This tube takes water from a spray pump's riser to the nozzle and points 15° upward. Distances run along it from the vertical riser's axis.

- Riser: PP, bore 6 mm, rim 9.6 mm across, 4.7 mm below the crossing; the top 0.7 mm of the bore is widened to 7.8 mm. Permanent, watertight joint.
- Clip, 32.5 mm ahead horizontally: upright plate, 2.4 mm thick, open upward; 7.2 mm round seat, straight sides to 2.3 mm above the axis, throat 6.2 mm.
- Outlet valve: 4.8 mm head with a 45° cone, seating at 38; fins 5.4 mm across.
- Shroud wall at 48.8, slot 12.3 mm wide.
- Nozzle thread: 11.7 mm root, 10.9 mm crest, pitch 1.25 mm, from 50.7 to 57.6.
- O-ring 8 × 1 at 61.3, inside a 9.7 mm bore.
- Swirl insert: shank 6.24 mm across, pressed in from 57 to 62.
- Up to 16 bar; a 70 N trigger squeeze also bends it at the clip.
- 300,000 a year.

The barrel is a PP moulding with a spigot that drops into the riser. PP welds well to itself, so ultrasonic welding makes the joint tight without a seal. The spigot is moulded 0.3 mm a side too wide over 1.8 mm. That stock melts, and a trap takes the flash. A flat 11.6 mm flange above carries the welder's horn. At 16 bar the joint holds 1.6 × 28 = 45 N.

One core from the front forms the passage: a bore that widens from 3.2 to 4 mm at the valve, a 45° seat, then a chamber that widens to 6 mm. A second, square to the barrel, forms the hole up the spigot. Walls are about 1.3 mm, so 16 bar stresses them by only 1.6 × 3 / 1.3 = 4 MPa.

A neck 2.6 mm long snaps into the clip. Its two square shoulders stop it from turning. It is also the first place that I expect to yield under a hard squeeze.

The thread is 0.48 mm high with 5.5 turns. In front of it an open step, 8.2 mm across, holds the O-ring, formed by a sleeve without a seam.

CAD program (FreeCAD, mm):

```python
"""Barrel. 
Drawn as welded, with the flash trap full. As moulded, its spigot is 6.6 mm across for 2.5 mm under the flange and 5.8 mm below that;
the weld melts what is wider than the riser into the trap.
Z runs along the tube from the riser's axis, and X points up, square to the tube. RISER_X, RISER_TOP, CLIP_X and BARREL_Z
are places in the upright sprayer, where X points back and Z up."""

import math
import FreeCAD as App
import Part
from FreeCAD import Vector

DRAFT = 0.6  # the least that the moulds take
PLAY = 0.1
NOSE_GLAND_W = 1.4
WALL = 1.3
PORT_R = 1
RISER_X = 6.5
RISER_R = 3
RISER_TOP = 30
CLIP_X = -26
CLIP_R = 3.6
CLIP_T = 2.4
CLIP_LEDGE = 2.2
AIM, BARREL_Z = 15, 34.7
NOSE_AT = 62
GLAND_R = 4.85
STEP_SEAL_R = 4.1
NOSE_PITCH, NOSE_ROOT_R, NOSE_CREST_R, NOSE_CREST_W, NOSE_THREAD_AT, NOSE_TURNS = 1.25, 5.25, 5.73, 0.3, 50.7, 5.5
NOZZLE_ROOT_R = 5.85
BARREL_R, CHAMBER_R, PASSAGE_R, BARREL_END, INLET_AT = 3.3, 3, 2, -3.7, -1.5
SHEAR, SHEAR_DEPTH, SHEAR_TRAP, SHEAR_PILOT = 0.3, 1.8, 0.7, 1.3  # shear joint in the riser: what melts a side, over what height, the flash trap above it, the pilot below
HORN_R = 5.8
PAD_AT, PAD_L, PAD_W = 45.7, 3, 1.6  # carries the barrel's gate, behind the shroud's front wall
VALVE_AT = 38
INSERT_AT = 57
SHROUD_FRONT = 48.8
SLOT_R = NOZZLE_ROOT_R + 0.3
NOSE_THREAD_END = NOSE_THREAD_AT + NOSE_TURNS * NOSE_PITCH
NOSE_LAND_AT = NOSE_THREAD_END + 1.1
CLIP = App.Placement(
    Vector(CLIP_X, 0, BARREL_Z + (RISER_X - CLIP_X) * math.tan(math.radians(AIM))),
    App.Rotation(Vector(0, 1, 0), Vector(0, 0, 1), Vector(1, 0, 0), "ZXY"),
)
SPRAY = App.Placement(Vector(RISER_X, 0, BARREL_Z), App.Rotation(Vector(0, 1, 0), AIM - 90))


def lean(length, degrees=DRAFT):
    """How far a wall leans over a length."""
    return length * math.tan(math.radians(degrees))


def turned(*points, at=App.Placement()):
    """Revolves an outline of (radius, height) about the z axis of at."""
    outline = Part.makePolygon([Vector(x, 0, z) for x, z in points + points[:1]])
    body = Part.Face(outline).revolve(Vector(0, 0, 0), Vector(0, 0, 1), 360)
    body.Placement = at
    return body


def thread(root_r, crest_r, crest_w, pitch, z, turns, taper):
    """A right-hand ridge with flanks of 30 degrees, sunk a little into its wall; with taper it narrows as it rises."""
    sunk_r = root_r + math.copysign(0.2, root_r - crest_r)
    half = crest_w / 2 + lean(abs(sunk_r - crest_r), 30)
    rise = pitch * turns
    slim = lean(rise, taper)
    corners = [(sunk_r, -half), (crest_r, -crest_w / 2), (crest_r, crest_w / 2), (sunk_r, half), (sunk_r, -half)]
    profile = Part.makePolygon([Vector(x - slim, 0, h) for x, h in corners])
    helix = Part.Wire(Part.makeHelix(pitch, rise, root_r - slim, taper))
    ridge = helix.makePipeShell([profile], True, True)
    # swept from the narrow end, then turned over to bring that end to the top
    ridge.rotate(Vector(0, 0, 0), Vector(1, 0, 0), 180)
    ridge.rotate(Vector(0, 0, 0), Vector(0, 0, 1), 360 * turns + 45)
    ridge.translate(Vector(0, 0, z + rise))
    return ridge


RISER_TRAP = [(RISER_R, RISER_TOP - SHEAR_TRAP), (RISER_R + 3 * SHEAR, RISER_TOP - SHEAR_TRAP + 0.1), (RISER_R + 3 * SHEAR, RISER_TOP)]  # takes the weld's flash


def barrel_cores():
    """The barrel's passage with the valve seat, and the hole up its spigot."""
    seat_r, end = CHAMBER_R - lean(INSERT_AT - VALVE_AT), BARREL_END + WALL
    passage = turned((0, end), (PASSAGE_R - lean(VALVE_AT - end), end), (PASSAGE_R, VALVE_AT), (seat_r, VALVE_AT + seat_r - PASSAGE_R),
                     (CHAMBER_R, INSERT_AT), (CHAMBER_R, NOSE_AT), (0, NOSE_AT))
    inlet = turned((0, 0), (PORT_R - 0.2, 0), (PORT_R - 0.2 + lean(30), 30), (0, 30),
                   at=App.Placement(Vector(0, 0, INLET_AT), App.Rotation(Vector(0, 1, 0), -90)))
    return passage, inlet


r, land_r, groove = CHAMBER_R + WALL, GLAND_R - 0.2, NOSE_AT - NOSE_GLAND_W
step, flange_top = RISER_TOP - SHEAR_TRAP - SHEAR_DEPTH, RISER_TOP + WALL
foot = step - SHEAR_PILOT

barrel = turned(
    (0, BARREL_END), (BARREL_R - 0.3, BARREL_END), (BARREL_R, 8), (r, VALVE_AT - 2), (r, SHROUD_FRONT - 2), (SLOT_R - 0.2, SHROUD_FRONT - 1.8),
    (SLOT_R - 0.2, SHROUD_FRONT), (NOSE_ROOT_R, SHROUD_FRONT + 0.2), (NOSE_ROOT_R, NOSE_THREAD_END + 0.5), (land_r, NOSE_LAND_AT),
    (land_r, groove), (STEP_SEAL_R, groove), (STEP_SEAL_R, NOSE_AT), (0, NOSE_AT),
)
barrel = barrel.makeFillet(1, [e for e in barrel.Edges if e.BoundBox.ZMax < BARREL_END + 0.1])

# spigot, and the flange for the welder's horn
spigot = turned(
    (0, foot), (RISER_R - 0.3, foot), (RISER_R - PLAY, foot + 0.3), (RISER_R - 0.02, step - 0.5), *RISER_TRAP,
    (HORN_R, RISER_TOP), (HORN_R, flange_top - 0.1), (RISER_R - 0.3, flange_top), (RISER_R - 0.3, BARREL_Z - 1), (0, BARREL_Z - 1),
    at=SPRAY.inverse() * App.Placement(Vector(RISER_X, 0, 0), App.Rotation()),
)

# pad for the gate
pad = Part.makeBox(2, PAD_W, PAD_L, Vector(SLOT_R - 0.2 - 2, -PAD_W / 2, PAD_AT - PAD_L / 2))

# the neck that the clip holds: round, with two square shoulders
shoulder = math.sqrt(CLIP_R**2 - CLIP_LEDGE**2)
neck_l = CLIP_T + 2 * PLAY
z = -neck_l / 2
outline = Part.Wire([
    Part.LineSegment(Vector(CLIP_R, 0, z), Vector(CLIP_R, CLIP_LEDGE, z)).toShape(),
    Part.LineSegment(Vector(CLIP_R, CLIP_LEDGE, z), Vector(shoulder, CLIP_LEDGE, z)).toShape(),
    Part.Arc(Vector(shoulder, CLIP_LEDGE, z), Vector(0, CLIP_R, z), Vector(-shoulder, CLIP_LEDGE, z)).toShape(),
    Part.LineSegment(Vector(-shoulder, CLIP_LEDGE, z), Vector(-CLIP_R, CLIP_LEDGE, z)).toShape(),
    Part.LineSegment(Vector(-CLIP_R, CLIP_LEDGE, z), Vector(-CLIP_R, 0, z)).toShape(),
    Part.Arc(Vector(-CLIP_R, 0, z), Vector(0, -CLIP_R, z), Vector(CLIP_R, 0, z)).toShape(),
])
neck = Part.makeCylinder(2 * CLIP_R, neck_l, Vector(0, 0, z)).cut(Part.Face(outline).extrude(Vector(0, 0, neck_l)))
neck.Placement = SPRAY.inverse() * CLIP

barrel = barrel.fuse(spigot).fuse(pad).cut(neck)
barrel = barrel.fuse(thread(NOSE_ROOT_R, NOSE_CREST_R, NOSE_CREST_W, NOSE_PITCH, NOSE_THREAD_AT, NOSE_TURNS, DRAFT))
for core in barrel_cores():
    barrel = barrel.cut(core)

result = barrel.removeSplitter()
Part.show(result)
```
